Both ends of a screw-driven slide need a soft stop round the screw. It sits in a bore 13.8 mm wide and 2.5 mm deep, and the carriage must meet it 3.5 mm in front of that bore's mouth, on a face about 14 mm across. Referencing presses on it with 40 N each time the machine starts; a runaway at full speed brings about 0.14 J, most of it from the motor's rotor. At one end an 11 mm ball bearing, already on the screw, has to pass through the fitted part. At the other end two screw heads beside the carriage's face stand 2.5 mm proud of it, so the stop may give 1 mm at most before they strike the metal round its bore. It should stay put without glue, at 0 to 50 °C, and 8,000 a year are wanted.

A plain ring in moulded TPU takes repeated knocks without a spring or a screw. Its seat is 14.2 mm across, 0.4 mm over the bore, so it holds by its own squeeze; a 0.4 mm bevel starts it in.

The squeeze also closes the hole. The bore is 11.8 mm at the seat and 11.6 mm at the free end. With the rubber's section unchanged, the seated part closes to √(13.8² − 14.2² + 11.76²) = 11.3 mm, which still passes the 11 mm bearing.

The ring is 6 mm long: 2.5 in the bore and 3.5 proud. The free end tapers to 13.6 mm, which leaves a contact ring of about 40 mm², so referencing presses with 1 MPa. The runaway's 0.14 J goes into some 140 mm³ of free rubber; the grade's hardness should be settled by a drop test. To stop within the 1 mm that the screw heads leave, the ring needs about 2 × 0.14 J / (1 mm)² = 280 N/mm, and since it stands on the bore's floor, the seated rubber gives too: over all 6 mm that takes a modulus of 280 × 6 / 40 = 42 MPa. That is a grade near 95 Shore A; with a softer one the heads strike. The mould parts at the widest ring.

CAD program (build123d, mm):

```python
"""Stop pad. Origin on the floor of its bore, 2.5 mm behind the mouth; x points out towards the carriage."""

from build123d import *

SOFT_FIT = 0.4
FLOAT_D = 11
PAD_D, PAD_BORE, PAD_SEAT, PAD_PROUD = 13.8, FLOAT_D + SOFT_FIT + 0.2, 2.5, 3.5  # stop pads; once pressed in, they still pass over the floating bearing


def turned(points, mode=Mode.ADD, axis=Axis.X):
    """Revolves a half section: (x, radius) about X, or (radius, z) about Z. A third number rounds that corner."""
    with BuildSketch(Plane.XY if axis == Axis.X else Plane.XZ) as half:
        Polygon(*(p[:2] for p in points), align=None)
        for p in points:
            if len(p) == 3:
                fillet(half.vertices().sort_by_distance((*p[:2], 0))[0], p[2])
    revolve(half.sketch, axis, mode=mode)


r, length = (PAD_D + SOFT_FIT) / 2, PAD_SEAT + PAD_PROUD
with BuildPart() as pad:
    turned([(0, PAD_BORE / 2 + 0.1), (0, r - 0.4), (0.4, r), (PAD_SEAT, r), (PAD_SEAT + 0.5, r - 0.2), (length, r - 0.3), (length, PAD_BORE / 2)])

result = pad.part
```
